Each wheel of a drum trolley turns on one of these, fixed for good in a 16.2 mm hole in a 10 mm thick steel lug; two per trolley make 6,000 a year. Measured outward from the lug's outer face, the frame's cross bar ends at 4 mm, and beyond it must sit a bought wheel with a 12.2 mm bore, a hub 44 mm long and a 30 mm tyre centred on it, between two 1 mm shims of 18 mm outside diameter, all kept on by a DIN 471 circlip for a 12 mm shaft. The loaded trolley weighs 640 N, and on a bad floor one wheel may take all of it.

The wheel's bore fixes a 12 mm journal. With all 640 N on one wheel, the load acts 23.4 mm from the shoulder: 15 N m on 170 mm³ is 88 MPa, so plain S235 is enough, and it welds well.

The shank is 16 mm in diameter and 24 mm long. It passes through the lug with 4 mm showing inside and 10 mm outside. The outer length keeps the weld bead away from the shim and puts the tyre 14 mm clear of the cross bar. The step down to 12 mm is the shoulder that the inner shim bears on.

From shoulder to circlip groove is 46.8 mm: hub, two shims and 0.8 mm of end play. The groove is 11.5 mm in diameter and 1.1 mm wide, with 2.5 mm of journal beyond it and a 0.5 mm chamfer to start the wheel. The journal end is turned from 16 mm bright bar in one set-up, and the shank stays as drawn.

The model, in FreeCAD:

```python
"""Stub axle. z points outward from the shoulder at z = 0; the lug's outer face is at z = -10."""

import FreeCAD as App
import Part
from FreeCAD import Vector

HUB_L = 44
SHIM_T = 1
JOURNAL_D, END_PLAY, AXLE_CHAMFER = 12, 0.8, 0.5
SHANK_D = 16
SHANK_L = 24
CLIP_GROOVE_D, CLIP_GROOVE_W, CLIP_LAND = 11.5, 1.1, 2.5  # for a DIN 471 circlip 12 x 1
JOURNAL_L = HUB_L + 2 * SHIM_T + END_PLAY  # shoulder to groove
AXLE_END = JOURNAL_L + CLIP_GROOVE_W + CLIP_LAND

shank = Part.makeCylinder(SHANK_D / 2, SHANK_L, Vector(0, 0, -SHANK_L))
journal = Part.makeCylinder(JOURNAL_D / 2, AXLE_END - AXLE_CHAMFER)
tip = Part.makeCone(
    JOURNAL_D / 2,
    JOURNAL_D / 2 - AXLE_CHAMFER,
    AXLE_CHAMFER,
    Vector(0, 0, AXLE_END - AXLE_CHAMFER),
)
axle = shank.multiFuse([journal, tip])

groove_base = Vector(0, 0, JOURNAL_L)
groove = Part.makeCylinder(SHANK_D / 2, CLIP_GROOVE_W, groove_base).cut(
    Part.makeCylinder(CLIP_GROOVE_D / 2, CLIP_GROOVE_W, groove_base)
)

result = axle.cut(groove)
Part.show(result)
```
